Reinforcing bars of 12 to 32 mm, up to 36 mm over their ribs, are pushed lengthwise through a turning plate and then drawn out to be welded. This part leads one bar through. It sits in a 50.3 mm hole that runs through two plates, 24 mm thick together, with its neighbours 91 mm away. The rear plate is steel, and the tube is welded to it; the front one is a copper ring, slid on over the welded tubes. Eight of the 24 tubes stand beside a spoke, whose face lies 46 mm behind the plates and whose edge passes 21 mm from the hole's axis. Between spoke and plates, a round spacer of 32 mm stands 47.5 mm from that axis. Bars come from behind and are steered in by hand, to within a few millimetres. In front, a copper block has a 120° groove whose bottom lies 20.5 mm below the hole's axis, and every bar size must be able to lie on its flanks. For the first 13 mm the block leaves room for a 25 mm radius about the axis. A bar rests with about 600 N and drags with 500 N. Production is 960 a year.

The bore follows from the thinnest bar. Lying in the groove, a 12 mm bar has its centre 13.6 mm below the axis, and a 40 mm bore lets it drop 14 mm. A 39 mm bore would already hold it off the copper. The thickest bar, at 36 mm, still has 4 mm of play.

A 50 mm shank fits the hole and leaves a 5 mm wall. At the back the bore opens from 40 to 56 mm over 20 mm, about 22° a side, to catch bars that come in off line. The outside grows to 60 mm there, so the mouth keeps some metal, and 31 mm remains to the next tube. Beside a spoke, only 47.5 - 30 - 16 = 1.5 mm remains to the spacer, so the mouth can't grow any wider.

The tube is 75 mm long: 39 mm behind the plates, 24 mm through them, and a 12 mm nose that stops short of the block's step. At the back, 7 mm remains to the spoke. It is all round work, so it is turned from S235 bar, which also welds well to the steel plate.

CAD program (build123d, mm):

```python
"""Guide tube. z = 0 is the bell mouth, 39 mm behind the plates; z runs forward along the hole's axis."""

from build123d import *

BAR_BORE = 40
SHANK_D = 50
SLEEVE_D = 60
GUIDE_L = 75
GUIDE_BELL = 20


def turned(*profile):
    """A solid of revolution about z through (diameter, z)."""
    with BuildPart() as part:
        with BuildSketch(Plane.XZ):
            Polygon(*[(d / 2, z) for d, z in profile], align=None)
        revolve(axis=Axis.Z)
    return part.part


result = turned((SLEEVE_D - 4, 0), (SLEEVE_D - 1, 0), (SLEEVE_D, 0.5), (SLEEVE_D, GUIDE_BELL - 5), (SHANK_D, GUIDE_BELL), (SHANK_D, GUIDE_L - 1), (SHANK_D - 2, GUIDE_L), (BAR_BORE, GUIDE_L), (BAR_BORE, GUIDE_BELL))
```
